- Role: a cross member at the back of a spraying robot's tower. It holds both legs of a tubular hoop that keeps plants off the nozzles, and the upper edge of an air duct.
- Datum: the machine's centre line, on the rear faces of two 40 mm square steel uprights whose centres are 125 mm to each side.
- Hoop: M6 screws 270 mm to each side. Its lugs stand on the front.
- Duct: M6 screws 165 mm to each side. Its sheet lies in a plane 8 mm behind the uprights.
- Load: a branch may snag a leg of the hoop with 200 N, forward or rearward.
- Wet leaves and spray.
- One a machine, 30 a year.

Between the uprights and the duct there are exactly 8 mm, so 8 mm plate fills the gap and the duct's sheet lies flat on it. A flat bar shape with round ends, 562 x 22 mm, then reaches both hoop screws and is welded across the uprights.

Its free ends are the test. Each stands out 125 mm from the upright's outer face, and the branch bends it in its thin direction. At the upright, 200 x 125 / 235 = 107 MPa. The duct's screw hole, 20 mm further out, is worse: only 15.4 mm of width remains, and 200 x 105 / 164 = 128 MPa. S355 holds that nearly three times over, so I choose it over plain S235.

The part is laser-cut, and the four 6.6 mm holes are drilled. The 11 mm end radius leaves 7.7 mm of metal round the outer holes.

CAD program (CadQuery, mm):

```python
"""Upper strap."""

from math import cos, radians, sin, tan
import cadquery as cq

BOTH = (-1, 1)
CLEAR = {3: 3.4, 4: 4.5, 5: 5.5, 6: 6.6, 8: 9, 10: 11}  # clearance holes; a tapped hole has its thread's size
STRAP_T, STRAP_Z, COVER_POSTS = 8, (985, 520), (165, 80)
FAN_Z = 1205
HOOP_R = 283
HOOP_END = 93.5


def hoop_x(z):
    """Where a leg of the hoop stands at height z."""
    x, drop = HOOP_R * sin(radians(HOOP_END)), FAN_Z + HOOP_R * cos(radians(HOOP_END)) - z
    return x - drop * tan(radians(HOOP_END - 90))


def make_strap(k):
    x_leg = hoop_x(STRAP_Z[k])
    return (
        cq.Workplane("XY")
        .slot2D(2 * x_leg + 22, 22)
        .extrude(STRAP_T)
        .faces(">Z")
        .workplane(origin=(0, 0, STRAP_T))
        .pushPoints([(s * x, 0) for s in BOTH for x in (x_leg, COVER_POSTS[k])])
        .hole(CLEAR[6])
    )


result = make_strap(0)
```
